- Job: the dark, see-through face of a toy robot's helmet. A lamp behind it must glow through.
- Datum: the helmet's middle plane, its rear parting plane, and the neck rim as height 0.
- Opening in the helmet, corners of one half (distance from the middle, height, radius): 4.2, 17, 2; 7.5, 14.8, 3; 12.5, 14, 4; 17.5, 18.5, 7; 19, 27, 18; 17.3, 35, 5; 9.5, 38.5, 24. It widens slightly to the front.
- The helmet's wall is 1.5 mm thick and curved, about 22 mm to each side and 23.5 mm forward of the parting plane. Round the opening a rim about 1.5 mm wide stands 0.7 mm proud of it.
- The visor goes in from behind and may not be pushed out or pulled out from the front.
- The lamp is 3 mm across, at height 10, 6 mm ahead of the parting plane, and points up.
- It is knocked and dropped in play.
- Yearly need: 100,000.

It must pass light, look dark and take knocks, so it is smoked polycarbonate, injection moulded.

The middle fills the opening with 0.1 to 0.4 mm of play at its edge and lies 1 mm below the rim round it, which is 0.3 mm below the helmet's outer face. It is 2.5 mm thick, since it runs from there through the wall to the inner face of the tabs.

Behind the wall a plate 16 mm wide and about 27 mm high forms a tab above and below the opening. It is 1.2 mm thick and lies 0.1 mm off the helmet's inside. The tabs take the glue and stop the visor from coming out forward. At the sides there is no flange, so it slips in between the curved cheeks.

The inner face is one smooth curve that follows the helmet, and the mould parts along it. The sides end 9.5 mm ahead of the helmet's parting plane, in front of the lamp.

The part in CadQuery (millimetres):

```python
"""Visor. x runs from the helmet's middle plane and z forward from its parting plane.
y is the height above the robot's floor: the neck rim, the brief's height 0, is at y = 196."""

import math
import cadquery as cq

WALL = 1.5
DRAFT = 1.0
GAP = 0.1  # between a shell and a trim that lies on it
HELMET = ((196.5, 20.8, 23.5, 21, 2.3), (213, 22, 23.5, 22.5, 2.3), (222, 22.3, 23.5, 23, 2.3), (250, 22, 23, 23, 2.2))
HELMET_ENDS = (11, 21)
VISOR = [(4.2, 213, 2), (7.5, 210.8, 3), (12.5, 210, 4), (17.5, 214.5, 7), (19, 223, 18), (17.3, 231, 5), (9.5, 234.5, 24)]
VISOR_TABS, VISOR_EDGE = (8, 208.5, 236), 9.5


def rect(x0, x1, y0, y1, radius=0):
    return [(x0, y0, radius), (x1, y0, radius), (x1, y1, radius), (x0, y1, radius)]


def flipped(corners):
    return [(-p[0], *p[1:]) for p in corners]


def both(corners):
    """One side's corners or places, and those of the other side."""
    return [*corners, *flipped([p for p in reversed(corners) if p[0]])]


def outline(corners, grow=0.0):
    """The face inside the corners, with its edge moved outward by grow."""
    spots = [cq.Vector(p[0], p[1]) for p in corners]
    way = math.copysign(1, sum(a.cross(b).z for a, b in zip(spots, spots[1:] + spots[:1])))
    turns, edges = [], []
    for k, p in enumerate(corners):
        a, b = (spots[k] - spots[k - 1]).normalized(), (spots[(k + 1) % len(spots)] - spots[k]).normalized()
        bend = math.atan2(a.cross(b).z, a.dot(b))
        corner = spots[k] + cq.Vector(a.y + b.y, -a.x - b.x) * (way * grow / (1 + math.cos(bend)))
        radius = max(p[2] + grow * math.copysign(1, bend * way), 0.9 if grow else 0) if p[2] else 0
        reach = radius * math.tan(abs(bend) / 2)
        turns.append((corner - a * reach, a, corner + b * reach))
    for (start, heading, end), (following, _, _) in zip(turns, turns[1:] + turns[:1]):
        if (end - start).Length > 1e-6:
            edges.append(cq.Edge.makeTangentArc(start, heading, end))
        if (following - end).Length > 1e-6:
            edges.append(cq.Edge.makeLine(end, following))
    return cq.Face.makeFromWires(cq.Wire.assembleEdges(edges))


def prism(corners, z0, z1, draft=DRAFT, grow=0.0):
    """An extrusion from z0 to z1 that narrows toward z1 by the draft."""
    face = outline(corners, grow).translate(cq.Vector(0, 0, z0))
    return cq.Workplane(obj=cq.Solid.extrudeLinear(face, cq.Vector(0, 0, z1 - z0), draft))


def arch(x, y0, y1, mid, high, power, slope):
    """Half a section across X: y0 to y1 wide at height mid. power: 2 an ellipse, 4 nearly square; slope: the draft at its feet."""
    y, half = (y0 + y1) / 2, (y1 - y0) / 2
    lean = min(slope * abs(high), 0.6 * half)
    turns = [k * math.pi / 400 for k in range(401)]
    rise = [math.sin(t) ** (2 / power) if 0 < k < 400 else 0 for k, t in enumerate(turns)]
    fine = [(y + (half - lean * r) * math.copysign(abs(math.cos(t)) ** (2 / power), math.cos(t)), mid + high * r) for t, r in zip(turns, rise)]
    run = [0]
    for a, b in zip(fine, fine[1:]):
        run.append(run[-1] + math.dist(a, b))
    points = [fine[0]]
    for k in range(1, 12):
        s = run[-1] * k / 12
        i = sum(r <= s for r in run) - 1
        t = (s - run[i]) / (run[i + 1] - run[i])
        points.append([a + (b - a) * t for a, b in zip(fine[i], fine[i + 1])])
    points.append(fine[-1])
    ways = [cq.Vector(0, -lean, way * high).normalized() * (run[-1] / 12) for way in (1, -1)]
    return cq.Edge.makeSpline([cq.Vector(x, *p) for p in points], tangents=ways, parameters=list(range(13)), scale=False)


def domed(row, depth):
    """Rows that close an end in a dome."""
    x, y0, y1, z0, z1, *powers, mid = row
    y = (y0 + y1) / 2
    return [(x + depth * (1 - math.sqrt(1 - f * f)), y + (y0 - y) * f, y + (y1 - y) * f, mid + (z0 - mid) * f, mid + (z1 - mid) * f, *powers, mid)
            for f in (0.12, 0.2, 0.3, 0.4, 0.5, 0.6, 0.7, 0.8, 0.87, 0.93, 0.97, 0.99, 1)]


def even(rows, count=24):
    """Rows at even steps, on curves that pass through the given ones and never overshoot them."""
    steps = [math.hypot(b[0] - a[0], max(abs(v - u) for u, v in zip(a[1:5], b[1:5]))) for a, b in zip(rows, rows[1:])]
    rates = [[(v - u) / h for u, v in zip(a, b)] for a, b, h in zip(rows, rows[1:], steps)]
    slopes = [rates[0], *([2 * p * q / (p + q) if p * q > 0 else 0 for p, q in zip(a, b)] for a, b in zip(rates, rates[1:])), rates[-1]]
    out = []
    for i in range(count):
        s, k = i * sum(steps) / (count - 1), 0
        while k < len(steps) - 1 and s > steps[k]:
            s, k = s - steps[k], k + 1
        t, h = s / steps[k], steps[k]
        out.append([(1 + 2 * t) * (1 - t) ** 2 * a + t * (1 - t) ** 2 * h * p + t * t * (3 - 2 * t) * b + t * t * (t - 1) * h * q
                    for a, b, p, q in zip(rows[k], rows[k + 1], slopes[k], slopes[k + 1])])
    return out


def slopes_of(rows, k):
    a, b = rows[max(k - 1, 0)], rows[min(k + 1, len(rows) - 1)]
    return [(b[i] - a[i]) / (b[0] - a[0]) for i in range(1, 5)]


def laid(rows, wall, start, end):
    """Rows (x, y0, y1, z0, z1, power above, power below, mid) moved in by wall, with their ends closed."""
    rows = [(r[0], *(v + wall * math.hypot(1, s) * way for v, s, way in zip(r[1:5], slopes_of(rows, k), (1, -1, 1, -1))), *r[5:]) for k, r in enumerate(rows)]
    for way, depth in ((1, start), (-1, end)):
        first, *rest = rows[::way]
        rows = (domed((first[0] + way * wall, *first[1:]), way * (depth - wall)) + rest)[::way]
    return even(rows)


def half_body(rows, wall, start, end):
    """Half a sculpted body through rows (y, x0, x1, depth, power), wall under its skin. It reaches 1 past the parting."""
    rows = laid([(y, -x1, -x0, -depth, depth, power, power, 0) for y, x0, x1, depth, power in rows], wall, start, end)
    sections = []
    for k, (x, y0, y1, _, z1, power, _, _) in enumerate(rows):
        steep = min(math.hypot(1, max(map(abs, slopes_of(rows, k)[:2]))), 4)
        edges = [
            arch(x, y0, y1, -1, z1 + 1, power, math.tan(math.radians(1.5)) * steep),
            cq.Edge.makeLine(cq.Vector(x, y0, -1), cq.Vector(x, y1, -1)),
        ]
        sections.append(cq.Wire.assembleEdges(edges).rotate(cq.Vector(0, 0, 0), cq.Vector(0, 0, 1), 90))
    return cq.Workplane(obj=cq.Solid.makeLoft(sections))


def helmet_skin(wall=0.0):
    return half_body([(z, -w, w, front, n) for z, w, front, _, n in HELMET], wall, *HELMET_ENDS)


half, low, high = VISOR_TABS
plate = helmet_skin(0.3).intersect(prism(both(VISOR), VISOR_EDGE, 30, 0.6, -0.05))
tabs = helmet_skin(WALL + GAP).intersect(prism(rect(-half, half, low + 0.6, high, 1.5), 12, 42))
visor = plate.union(tabs).cut(helmet_skin(WALL + 1.3))

result = visor
```
